When this small rink robot runs into the boards, its nose plate pushes on a cross piece that ties the two rails together in front. Please design that piece.

Measure x back from the rails' front ends, y from the middle to the robot's left, and depth down from the rails' underside, in mm. The rails and the nose plate lie on top. All screws are at x 13: M4 for the nose plate at y ±53, M4 for the rails at ±156, M6 steering stops at ±170. The rails' outer faces are at y ±188. Steering housings begin at x 21.

It passes through windows in the nose plate's cheeks, y ±65, open from x -3 to 22 and 23 deep. A hose in a grommet for a 12 mm hole crosses at y 100, depth 11.

A crash brings 400 N rearward and 300 N downward, shared by the nose plate's two screws. Wet, cold; two a year.

The cheek windows leave 25 x 23, and a 20 x 20 x 2 angle goes through them with room to slide in from the side. One leg lies flat under rails and nose plate and takes all the screws; the other hangs down at the front and takes the hose's grommet. The length is 376, level with the rails' outer faces.

Each nose screw brings 200 N rearward, 103 mm from the rail's screw: 20.6 N m. At the drilled section, about 150 mm³, that would be some 135 MPa if the angle bent straight back. But an angle bends askew, and the downward push adds 15.5 N m: together they bring some 200 MPa to the flat leg's rear edge. That is past the 170 MPa at which 6063-T6 may yield, so a crash can leave the piece bent. Before it is made, the alloy must change to 6082-T6, in the same 20 x 20 x 2, which yields at 250 MPa. That leaves a fifth in hand for a rare crash, and the first one needs a crash test.

Stock angle, sawn and jig-drilled, keeps it cheap to replace.

CAD program (build123d, mm):

```python
"""Front member. x runs back from the rails' front ends and z up from their underside.
Here y runs to the robot's right, so the hose's hole, on the left, is at y -100."""

from build123d import *

SIDES = (-1, 1)  # left, right
CLEAR = {2: 2.4, 2.5: 2.9, 3: 3.4, 4: 4.5, 6: 6.6}  # holes for screws
DECK_Z = 102
DECK_T = 4
UNDER_Z = DECK_Z - DECK_T
RAIL = (40, 15, 2)
RAIL_Y = 188
RAIL_UNDER_Z = UNDER_Z - RAIL[2]
CROSS = (20, 20, 2)
CROSS_BOLT_U = 13
FRAME_BOLT_Y = (156, 181)
NOSE_BOLT_Y = 53
KINGPIN_Y = 170
FEED_Y = 100
FEED_Z = 85
FEED_HOLE = 12
UP = (0, 0, 1)
AHEAD = (1, 0, 0)  # AHEAD, BACK and LEFT are the robot's names; this piece is turned half round, so here they point back, ahead and right
BACK = (-1, 0, 0)
LEFT = (0, 1, 0)


def at(point, way=UP, across=None):
    """A place at a point, with its z along way."""
    return Location(Plane(origin=point, x_dir=across or (LEFT if abs(way[0]) == 1 else AHEAD), z_dir=way))


def mid(pair):
    return (pair[0] + pair[1]) / 2


def span(pair):
    return pair[1] - pair[0]


def area(u, v, r=0):
    """A rectangle between two pairs of limits."""
    with BuildSketch(mode=Mode.PRIVATE) as field:
        with Locations((mid(u), mid(v))):
            RectangleRounded(span(u), span(v), r) if r else Rectangle(span(u), span(v))
    return field.sketch


FRONT_HOLES = ([(s * y, CLEAR[d]) for s in SIDES for y, d in ((NOSE_BOLT_Y, 4), (FRAME_BOLT_Y[0], 4), (KINGPIN_Y, 6))], [(-FEED_Y, FEED_Z, FEED_HOLE)])


def make_member(in_flange, in_leg):
    with BuildPart() as member:
        with BuildSketch(Plane.XZ):
            add(area((0, CROSS[0]), (-CROSS[2], 0)))
            add(area((0, CROSS[2]), (-CROSS[1], 0)))
        extrude(amount=RAIL_Y, both=True)
        for y, d in in_flange:
            with Locations((CROSS_BOLT_U, y)):
                Hole(d / 2, 2 * CROSS[2])
        for y, z, d in in_leg:
            with Locations(at((0, y, z - RAIL_UNDER_Z), BACK)):
                Hole(d / 2, 2 * CROSS[2])
    return member.part


result = make_member(*FRONT_HOLES)
```
